This is the rear left leg of a small bedside table that stands against a wall. Datum: the leg's vertical centre line, with z up from the floor, x to the right and y to the rear. All tenons that enter it are 7.8 mm thick.

- The table top rests on it at z 592. The top's edges lie at x −32 and y +32.
- Three pieces butt against it at y −20:
  - a low stretcher at x 0, tenon 18 high × 22 long, centred at z 64;
  - a spacer at x +9.5, tenon 18 × 12, at z 470;
  - an 18 mm side panel from z 338 to 592, outer face at x −20. It has a tongue 230 × 6 at z 465, a glued tenon 54 × 22 at z 553, and a dry one 76 × 22 at z 388 that needs 4 mm of movement up and down.
- A back panel butts at x +20: tenon 220 × 12, at y +5, z 470.
- Loads: 335 N down from the table top; 500 N down from the low stretcher, when a foot rests on it close to the leg.
- Heated bedroom; 600 a year.

Strength settles little here. Where the mortises cut deepest, about 1,310 mm² remains, and 335 N on that is 0.3 MPa. The stretcher's tenon presses on the end of its mortise with 500 N over 7.8 × 22 mm, about 3 MPa. The joints set the size. Three faces are fixed 20 mm from the centre line, and making the fourth match gives a plain 40 mm square of acacia, sawn and routed.

Each mortise is 8 mm wide with round ends, as the cutter leaves it. It is 0.2 mm longer than its tenon and 1 mm deeper, so the shoulders close. Only the dry tenon's mortise is longer still, 84.2 mm, which gives the panel its 4 mm each way. Mortises from adjoining faces don't meet: the spacer's stops 8 mm short of the back panel's, and the side panel's passes 14 mm to one side of it.

The long edges are rounded 1.5 mm, except the front outer one above z 338. That edge stays sharp, because the side panel lies flush there and a rounding would leave a groove. A 2 mm chamfer round the foot keeps it from splintering when the table is dragged. Paint goes on after gluing.

CAD program (FreeCAD, mm):

```python
"""Left rear leg."""

import FreeCAD as App
import Part
from FreeCAD import Vector

TOP_T = 18
HEIGHT = 610
CASE_TOP, CASE_BOTTOM = HEIGHT - TOP_T, 338
CASE_H, CASE_Z = CASE_TOP - CASE_BOTTOM, (CASE_TOP + CASE_BOTTOM) / 2
LEG = 40
EASE = 1.5  # radius of the softened edges
FOOT_CHAMFER = 2
UPPER_RAIL_H = 32
LOWER_RAIL_H = 42
RAIL_T = 24
OPENING_H = CASE_H - UPPER_RAIL_H - LOWER_RAIL_H
DRAWER_Z = CASE_BOTTOM + LOWER_RAIL_H + OPENING_H / 2
PANEL_T = 18  # each side is tenoned from a blank of edge-glued boards; the back is plywood, which doesn't swell
BACK_INSET = RAIL_T - PANEL_T  # the back panel's inner face lies as deep as that of the rails between the front legs
BACK_H = 2 * (CASE_TOP - DRAWER_Z)  # the bar between the drawers enters the back panel at mid-height, so the panel fits either way up
STRETCHER_Z = 64
GLUE = 0.2  # play in a glued joint
MORTISE_W, MORTISE_SUMP = 8, 1  # a mortise is so much deeper than its tenon
TENON_W = 18
TENON_L = 22
STUB_L = 12
TENON = (TENON_W, 0, TENON_L)
STUB = (TENON_W, 0, STUB_L)
BACK_TENON = (BACK_H - 2 * STUB_L, 0, STUB_L)
SIDE_TONGUE = (230, 0, 6)  # joins the two tenons of a side; only the upper one is glued
UPPER_TENON, LOWER_TENON = ((width, way * (SIDE_TONGUE[0] - width) / 2, TENON_L) for width, way in ((54, 1), (76, -1)))
PANEL_PLAY = 4  # room at each end of the dry lower tenon
SPACER_W = LEG - PANEL_T - 1  # tenoned into the legs, and clear of the side panel


def mortise(at, out, tenon, play=0):
    """The upright mortise for a tenon whose piece has its middle there, as a solid to cut away."""
    width, rise, length = tenon
    x, y, z = at
    mouth = Vector(x, y, z + rise)
    out = Vector(*out)
    up = Vector(0, 0, 1)
    radius = MORTISE_W / 2
    across = out.cross(up) * radius
    end = up * ((width + GLUE + 2 * play) / 2)
    top = mouth + end - up * radius
    bottom = mouth - end + up * radius
    outline = Part.Wire([
        Part.Arc(top - across, mouth + end, top + across).toShape(),
        Part.LineSegment(top + across, bottom + across).toShape(),
        Part.Arc(bottom + across, mouth - end, bottom - across).toShape(),
        Part.LineSegment(bottom - across, top - across).toShape(),
    ])
    return Part.Face(outline).extrude(out * -(length + MORTISE_SUMP))


def toward_side(inset, z, *tenon):
    return mortise((inset - LEG / 2, -LEG / 2, z), (0, -1, 0), *tenon)


def toward_middle(inset, z, tenon):
    return mortise((LEG / 2, LEG / 2 - inset, z), (1, 0, 0), tenon)


def upright_edges(shape):
    return [e for e in shape.Edges if abs(e.Vertexes[0].Z - e.Vertexes[-1].Z) > 1]


corner = Vector(-LEG / 2, -LEG / 2, 0)

head = Part.makeBox(LEG, LEG, CASE_TOP - CASE_BOTTOM, corner + Vector(0, 0, CASE_BOTTOM))
head = head.makeFillet(
    EASE,
    [e for e in upright_edges(head) if e.CenterOfMass.x > 0 or e.CenterOfMass.y > 0],
)  # sharp where it is flush with the side

foot = Part.makeBox(LEG, LEG, CASE_TOP, corner)
foot = foot.makeChamfer(FOOT_CHAMFER, [e for e in foot.Edges if e.CenterOfMass.z < 1])

leg = Part.makeBox(LEG, LEG, CASE_BOTTOM, corner)
leg = leg.makeFillet(EASE, upright_edges(leg))
leg = leg.fuse(head).removeSplitter().common(foot)

result = (
    leg
    .cut(toward_side(LEG / 2, STRETCHER_Z, TENON))
    .cut(toward_side(LEG - SPACER_W / 2, DRAWER_Z, STUB))
    .cut(toward_side(PANEL_T / 2, CASE_Z, SIDE_TONGUE))
    .cut(toward_side(PANEL_T / 2, CASE_Z, UPPER_TENON))
    .cut(toward_side(PANEL_T / 2, CASE_Z, LOWER_TENON, PANEL_PLAY))
    .cut(toward_middle(BACK_INSET + PANEL_T / 2, DRAWER_Z, BACK_TENON))
    .removeSplitter()
)
Part.show(result)
```
